A ball screw drives a machine slide, and this block takes its thrust. Distances count from the screw's axis.

- Bearings: two angular contact bearings, 12 x 28 x 8 mm each, side by side. A cover clamps their outer rings from the nut's side with four M4 screws on a 44 mm circle, at 45° to the upright.
- On the motor's side a 16.5 mm collar turns with the screw and must pass.
- Seat: the floor of an iron channel 104 mm wide, 32 mm below the axis, with M6 threads 41 mm to either side.
- The ball nut sets the screw's line, which may lie up to 0.2 mm off the channel's middle.
- A saddle passes 65 mm above the floor.
- Thrust: 1,400 N either way at the drive's rated torque, and 4,200 N at its peak.
- Number: 40 a year.

At 40 a year a block milled from 6061-T6 in two set-ups needs no tooling. Both bearings sit in one bore, so they line up. The seat is 27.99 mm for a light press and 15.7 mm deep: the 16 mm pair stands 0.3 mm proud, and the cover clamps the rings before it meets the block. Behind it a 23 mm bore leaves a 2.5 mm shoulder and passes the collar.

Ears 14 mm thick reach to 0.2 mm from each channel wall, and 6.6 mm holes let the block settle where the nut puts it before it is tightened. Two M6 screws at about 7 kN each hold 2 x 7,000 x 0.15 = 2,100 N by friction, against 1,400 N at rated torque. At the drive's peak of 4,200 N they are 2,100 N short, and the block would slip in its holes. Two hardened dowels, 5 x 30 mm and 32.5 mm to either side of the axis, therefore take the peak: at 2,100 N each they bear 107 N/mm² in shear, and press on the ears with 2,100 / (5 x 14) = 30 N/mm². The peak also tips the block with 4,200 x 32 = 134,000 N mm, and the screws, 10.5 mm from its edge, hold 2 x 7,000 x 10.5 = 147,000 N mm.

The dowels go in last, so the block still settles where the nut puts it. Once it is tight and the saddle is run clear, a long drill goes through the ears' 4.8 mm holes and 12 mm into the floor, and ear and floor are reamed together to 5 H7. The dowels stand 6 mm out of the ears, so that they can be drawn when the bearings are changed. The channel's designer is asked to allow these two holes, 5 mm wide and 12 mm deep, in the floor. The block is 54 mm high, so the saddle clears it by 11 mm. It is black anodised.

The part in build123d (millimetres):

```python
"""Thrust block."""

import math
from build123d import *

def grid(xs, ys):
    return [(x, y) for x in xs for y in ys]


def both(half, middle=0):
    return (middle - half, middle + half)


def circle_of(diameter, first=0, count=4):
    turns = [math.radians(first + k * 360 / count) for k in range(count)]
    return [(diameter / 2 * math.cos(a), diameter / 2 * math.sin(a)) for a in turns]


PITCH = {3: 0.5, 4: 0.7, 5: 0.8, 6: 1, 8: 1.25, 10: 1.5, 12: 1.75, 16: 2}
CLEAR = {3: 3.4, 4: 4.5, 5: 5.5, 6: 6.6, 8: 9, 10: 11}
MIDDLE = [(0, 0)]
SLIDE_CHANNEL = 104
SCREW_HIGH, EAR_X, EAR = 32, 41, 14
PIN_PILOT, PIN_X = 4.8, 32.5  # for two 5 mm dowels, which take the peak thrust: reamed together with the channel's floor once the block is set
THRUST_Y = (112, 133)
PAIR_Y = THRUST_Y[0] - 0.3
THRUST_SCREWS = circle_of(44, 45)
THRUST_SEAT = 27.99
TURN_TO = {"z": (0, 0, 0), "-z": (180, 0, 0), "y": (-90, 0, 0), "-y": (90, 0, 0), "x": (0, 90, 0), "-x": (0, -90, 0)}


def point(across, level, axis):
    a, b = across
    return {"x": (level, a, b), "y": (a, level, b), "z": (a, b, level)}[axis[-1]]


def spots(points, level, axis):
    """Places at that level whose own z looks along the axis."""
    return [Location(point(p, level, axis), TURN_TO[axis]) for p in points]


def rods(d, span, points=MIDDLE, axis="z", mode=Mode.ADD):
    with Locations(spots(points, sum(span) / 2, axis)):
        Cylinder(d / 2, abs(span[1] - span[0]), mode=mode)


def holes(d, span, points=MIDDLE, axis="z"):
    rods(d, span, points, axis, Mode.SUBTRACT)


def blind(d, span, points=MIDDLE, axis="z"):
    """Drilled from the first level to the second, with the drill's point beyond."""
    holes(d, span, points, axis)
    with Locations(spots(points, span[1], axis if span[1] > span[0] else "-" + axis)):
        Cone(d / 2, 0, d / 2 / math.tan(math.radians(59)), align=(Align.CENTER, Align.CENTER, Align.MIN), mode=Mode.SUBTRACT)


def tapped(d, span, points=MIDDLE, axis="z"):
    """A blind thread, drilled three pitches deeper."""
    blind(d - PITCH[d], (span[0], span[1] + math.copysign(3 * PITCH[d], span[1] - span[0])), points, axis)
    holes(d, span, points, axis)


def outline(corners, plane=Plane.XY):
    """A closed sketch; a corner's third number is its radius."""
    with BuildSketch(plane) as sketch:
        with BuildLine():
            Polyline([c[:2] for c in corners], close=True)
        make_face()
        for c in corners:
            if len(c) > 2:
                fillet(sketch.vertices().sort_by_distance((c[0], c[1], 0))[0], c[2])
    return sketch.sketch


def prism(corners, span, axis="z", mode=Mode.ADD):
    plane = {"z": Plane.XY.offset(span[0]), "y": Plane.XZ.offset(-span[0]), "x": Plane.YZ.offset(span[0])}[axis]
    extrude(outline(corners, plane), span[1] - span[0], dir=point((0, 0), 1, axis), mode=mode)


def turned(profile, mode=Mode.ADD):
    """Revolves corners given as (diameter, z)."""
    revolve(outline([(d / 2, z) for d, z in profile], Plane.XZ), Axis.Z, mode=mode)


def eared_block(half, top, thick):
    """Its ears have room in the channel: it is tightened where the ball nut has set it in line with the rails."""
    foot, ear, tip = -SCREW_HIGH, EAR - SCREW_HIGH, SLIDE_CHANNEL / 2 - 0.2
    side = [(tip - 0.5, foot), (tip, foot + 0.5), (tip, ear), (half, ear, 5.5), (half, top, 3)]
    prism(side + [(-c[0], *c[1:]) for c in side[::-1]], (0, thick))
    holes(CLEAR[6], (foot, ear), grid(both(EAR_X), [thick / 2]), "y")


def bearing_block(thick, bore, seat, deep):
    eared_block(24, 22, thick)
    holes(bore, (0, thick))
    turned([(0, thick - deep), (seat, thick - deep), (seat, thick - 0.4), (seat + 0.8, thick), (0, thick)], Mode.SUBTRACT)


thick = THRUST_Y[1] - THRUST_Y[0]
with BuildPart() as housing:
    bearing_block(thick, 23, THRUST_SEAT, PAIR_Y + 16 - THRUST_Y[0])
    tapped(4, (thick, thick - 9), THRUST_SCREWS)
    holes(PIN_PILOT, (-SCREW_HIGH, EAR - SCREW_HIGH), grid(both(PIN_X), [thick / 2]), "y")

result = housing.part
```
